Rear plate of an outer rotor. It links the hub to a steel band that carries 42 magnets on its inside. Datum is the hub's seat face; "ahead" is toward the stator.

Hub: 54.98 mm step, outside 73 mm, eight M2.5 threads on a 62 mm circle.
Band: 103 mm bore, 107.5 mm outside, rear end 2 mm ahead.
Magnets: 5.9 mm wide, 1.45 mm thick, evenly spaced against the band, rear ends 5.5 mm ahead.
Stator: the core, 99 mm across, ends 5.5 mm ahead. Its winding reaches to 1.6 mm ahead and needs air.
Rear limit: 3 mm behind the datum.

Peak torque is 21.3 N m, at up to 1,680 rpm. The band must stay tight at -20 °C. We build 1,500 a year.

The ring is 6061-T6, turned from tube and milled from both sides: non-magnetic, and light at the rotor's edge.

- **Grip on the band:** a 103.1 mm spigot, 4.5 mm long, gives 0.1 mm of interference. Aluminium shrinks more than steel, but from 20 to -20 °C that takes only 11.6e-6 × 103 × 40 = 0.05 mm.
- **Magnets:** 42 notches, 6 mm wide and 1 mm deep in the spigot's end, space them and take their torque, about 10 N each at peak.
- **Clearance:** the 100 mm rim bore passes the core with 0.5 mm all round.
- **Plate:** 2 mm thick, 1.6 mm behind the winding. Windows from 74 to 100 mm diameter let air through, between eight spokes of 7.2 mm.
- **Hub joint:** a 55 mm bore centres it. Countersunk holes keep the screw heads flush; each screw takes 21.3 / (8 × 0.031) = 86 N.

CAD program (FreeCAD, mm):

```python
"""Rotor ring. The datum, the hub's seat face, lies at z = 40.5; +z points to the rear, away from the stator."""

import math
import FreeCAD as App
import Part
from FreeCAD import Vector

OUTER_D = 107.5
EDGE = 0.3
LEAD_IN = 0.5
ROTOR_END_Z = 42.5
HUB_PILOT_D = 55
SPOKES, WINDOW_EDGE = 8, 0.4
ROTOR_CIRCLE = 62
ROTOR_HOLE = 2.7
ROTOR_SINK = 5.7
PLATE_Z, RIM_EDGE, RIM_BORE = 40.5, 1, 100
RING_SPOKE_W, RING_WINDOW_IN, RING_WINDOW_R = 7.2, 74, 2.2
BAND_END_Z = 38.5
BAND_BORE = 103
BAND_PRESS = 0.1
POLES, MAGNET_Z = 42, 11
MAGNET_L = 24
COMB_Z, COMB_NOTCH = 34, 6  # notches that space the magnets and take their torque

ORIGIN, Z_AXIS = Vector(0, 0, 0), Vector(0, 0, 1)


def broken(corners):
    """(diameter, z) points from (diameter, z[, chamfer]) corners."""
    points = []
    for k, (d, z, *size) in enumerate(corners):
        if not size:
            points.append((d, z))
        for d2, z2, *_ in (corners[k - 1], corners[(k + 1) % len(corners)]) if size else ():
            share = size[0] / math.hypot((d2 - d) / 2, z2 - z)
            points.append((d + (d2 - d) * share, z + (z2 - z) * share))
    return points


def section(corners):
    """Half section of a turned piece."""
    points = [Vector(d / 2, 0, z) for d, z in broken(corners)]
    return Part.Face(Part.makePolygon(points + points[:1]))


def spoked(inner_d, outer_d, spoke_w, corner_r):
    """A disc with straight spokes that flare into the rim, the first spoke on +x."""
    def corner(circle_r, centre_r):
        """Points of a corner arc: on the circle, halfway, on the spoke's side."""
        y = spoke_w / 2 + corner_r
        centre = Vector(math.sqrt(centre_r ** 2 - y ** 2), y, 0)
        on_circle = centre * (circle_r / centre_r)
        on_side = Vector(centre.x, spoke_w / 2, 0)
        middle = on_circle + on_side - centre * 2
        middle.normalize()
        return [on_circle, centre + middle * corner_r, on_side]

    inner_r, outer_r = inner_d / 2, outer_d / 2
    left = corner(inner_r, inner_r + corner_r) + corner(outer_r, outer_r - corner_r)[::-1]
    right = [Vector(p.x, -p.y, 0) for p in left]
    pitch = 360 / SPOKES
    half = math.radians(pitch / 2)
    between = Vector(inner_r * math.cos(half), inner_r * math.sin(half), 0)
    following = App.Rotation(Z_AXIS, pitch).multVec(right[0])
    spoke = [curve.toShape() for curve in (
        Part.Arc(right[0], right[1], right[2]),
        Part.LineSegment(right[2], right[3]),
        Part.Arc(right[3], right[4], right[5]),
        Part.Arc(right[5], Vector(outer_r, 0, 0), left[5]),
        Part.Arc(left[5], left[4], left[3]),
        Part.LineSegment(left[3], left[2]),
        Part.Arc(left[2], left[1], left[0]),
        Part.Arc(left[0], between, following),
    )]
    return Part.Face(Part.Wire([
        edge.rotated(ORIGIN, Z_AXIS, k * pitch) for k in range(SPOKES) for edge in spoke]))


spigot_d = BAND_BORE + BAND_PRESS
rim = section([
    (RIM_BORE, COMB_Z), (spigot_d, COMB_Z, EDGE), (spigot_d, BAND_END_Z), (OUTER_D, BAND_END_Z),
    (OUTER_D, ROTOR_END_Z, RIM_EDGE), (RIM_BORE, ROTOR_END_Z)]).revolve(ORIGIN, Z_AXIS, 360)

plate_t = ROTOR_END_Z - PLATE_Z
plate = spoked(RING_WINDOW_IN, RIM_BORE, RING_SPOKE_W, RING_WINDOW_R).extrude(Vector(0, 0, plate_t))
plate = plate.cut(Part.makeCylinder(HUB_PILOT_D / 2, plate_t))
plate = plate.makeChamfer(LEAD_IN, [
    e for e in plate.Edges
    if isinstance(e.Curve, Part.Circle) and abs(e.Curve.Radius - HUB_PILOT_D / 2) < 1e-4
    and abs(e.CenterOfMass.z) < 1e-4])
plate = plate.translated(Vector(0, 0, PLATE_Z))

ring = rim.fuse(plate).removeSplitter()

# rear edges of the windows
window_edges = []
for e in ring.Edges:
    p = e.Vertexes[0].Point
    if (abs(e.CenterOfMass.z - ROTOR_END_Z) < 1e-4
            and RING_WINDOW_IN / 2 - 0.01 < math.hypot(p.x, p.y) < RIM_BORE / 2 + 0.01):
        window_edges.append(e)
ring = ring.makeChamfer(WINDOW_EDGE, window_edges)

# countersunk screw holes, 90 degrees
tools = []
for k in range(SPOKES):
    angle = 2 * math.pi * k / SPOKES
    x, y = ROTOR_CIRCLE / 2 * math.cos(angle), ROTOR_CIRCLE / 2 * math.sin(angle)
    tools.append(Part.makeCylinder(ROTOR_HOLE / 2, plate_t + 2, Vector(x, y, PLATE_Z - 1)))
    tools.append(Part.makeCone(ROTOR_SINK / 2, 0, ROTOR_SINK / 2, Vector(x, y, ROTOR_END_Z), Vector(0, 0, -1)))
for tool in tools:
    ring = ring.cut(tool)

notch = Part.makeBox(
    COMB_NOTCH, COMB_NOTCH, MAGNET_Z + MAGNET_L - COMB_Z,
    Vector(RIM_BORE / 2 - COMB_NOTCH / 2, -COMB_NOTCH / 2, COMB_Z))
ring = ring.cut([notch.rotated(ORIGIN, Z_AXIS, k * 360 / POLES) for k in range(POLES)])

result = ring
Part.show(result)
```
